A prosthetic knee damps its swing with an air cylinder. This pin joins the lever that works it to a short connecting link, which rocks on the pin at every step.

From the middle of the pin, the lever's two cheeks run from 10.6 to 15 mm on each side. They have 6 mm holes with 0.4 mm chamfers. The connecting link between them is 18 wide, and carries two PTFE-lined bushes for a 6 mm shaft, each 8 long, flush with its sides.

At the cylinder's rated pressure the link pushes with 2.1 kN. Other parts of the knee pass at 19.1 mm on both sides. The pin goes in from one side and must come out again for service without a press. 1,000 a year.

The lined bushes need a hard, ground shaft, so the pin is stainless 420, turned, hardened and ground to 5.98 mm. It slides through cheeks and bushes by hand.

A head 9 mm across and 1.2 thick stops it at one cheek. A standard E-clip holds it at the other, in a groove 5 mm across that starts 0.15 outside the cheek. The tip ends 2.1 mm beyond the cheek, so both ends stay inside the 4.1 that is free.

Half the load acts at each bush's centre, 5 mm from the middle, and is held at the cheek's centre, 12.8 from it. 1.05 kN × 7.8 mm on 21 mm³ is 390 MPa. Soft stainless would bend; hardened 420 does not.

A 0.5 mm radius joins shank and head, and the hole's chamfer makes room for it.

The model, in build123d:

```python
"""Lever pin."""

from build123d import *

PIN_D = 5.98
PIN_HEAD_D = 9
PIN_HEAD_T = 1.2
PIN_END = 2.1
PIN_CHAMFER = 0.4
PIN_ROOT_R = 0.5
CLIP_ROOT = 5
CLIP_GROOVE = 0.75
CLIP_PLAY = 0.15
REAR_HALF = 15


def turned(outline):
    """A solid of revolution about z. A third number makes the way to that point an arc of this radius (negative: anticlockwise)."""
    with BuildPart() as piece:
        with BuildSketch(Plane.XZ):
            with BuildLine():
                for a, b in zip(outline, outline[1:] + outline[:1]):
                    RadiusArc(a[:2], b[:2], b[2]) if len(b) > 2 else Line(a[:2], b[:2])
            make_face()
        revolve(axis=Axis.Z)
    return piece.part


def groove(outer, root, top, width):
    """The four corners of a groove, from above down."""
    return [(outer / 2, top), (root / 2, top), (root / 2, top - width), (outer / 2, top - width)]


def pin_outline(half):
    """From the tip to the head."""
    r, head, tip, back = PIN_D / 2, PIN_HEAD_D / 2, half + PIN_END, -half - PIN_HEAD_T
    return [(r - PIN_CHAMFER, tip), (r, tip - PIN_CHAMFER), *groove(PIN_D, CLIP_ROOT, half + CLIP_PLAY + CLIP_GROOVE, CLIP_GROOVE),
            (r, PIN_ROOT_R - half), (r + PIN_ROOT_R, -half, -PIN_ROOT_R), (head, -half), (head, back + PIN_CHAMFER), (head - PIN_CHAMFER, back)]


half = REAR_HALF

outline = pin_outline(half)
with BuildPart() as pin:
    add(turned([(0, outline[0][1]), *outline, (0, outline[-1][1])]))

result = pin.part
```
